This is the lower end cheek of a small magnet coil, two coils to a machine. It goes on the core's end, 8.94 mm across, up against a shoulder 9.5 mm across. From that shoulder to the core's end there are 3 mm, and some of the core must stand out below.

The winding sits on the shoulder side, 14.2 mm in outer diameter, and pushes outwards while it is wound. Its wire is just under 0.4 mm over the enamel. The wire's start lies at the core and has to get out past the finished layers without being crushed. The second coil's axis is 20.5 mm away, and a brass wall stands 10 mm from this one's. The cheek must insulate and stand a warm coil. We use 600 a year.

Phenolic laminate insulates, stays stiff when warm and mills cleanly from sheet. A laser would char it.

The outside is 18.5 mm, which leaves 2 mm between neighbouring cheeks and 0.75 mm to the wall, and stands 2.15 mm beyond the winding all round. The 9 mm bore slips over the core's end with 0.06 mm of play for epoxy, and rests on the shoulder.

For the wire's start I mill a groove 1.5 wide and 0.6 deep in the winding side. It begins 5 mm from the axis, just outside the shoulder, and runs out through the rim, so the 0.4 mm wire lies below the layers. The washer is 2 mm thick, which leaves 1.4 mm under the groove and 1 mm of core standing out.

The model, in FreeCAD:

```python
"""Lower coil washer."""

import FreeCAD as App
import Part
from FreeCAD import Vector

CORE_D = 9
CHEEK_D = 18.5
LOWER_T = 2
GROOVE_AT, GROOVE_W, GROOVE_DEPTH = 5, 1.5, 0.6  # takes the winding's start out under its layers, in the top face, which is the winding side

washer = Part.makeCylinder(CHEEK_D / 2, LOWER_T).cut(Part.makeCylinder(CORE_D / 2, LOWER_T))

groove_x = GROOVE_AT + GROOVE_W / 2
groove_z = LOWER_T - GROOVE_DEPTH
groove_end = Part.makeCylinder(GROOVE_W / 2, GROOVE_DEPTH, Vector(groove_x, 0, groove_z))
groove = Part.makeBox(CHEEK_D / 2, GROOVE_W, GROOVE_DEPTH, Vector(groove_x, -GROOVE_W / 2, groove_z))

result = washer.cut(groove.fuse(groove_end).removeSplitter()).removeSplitter()
Part.show(result)
```
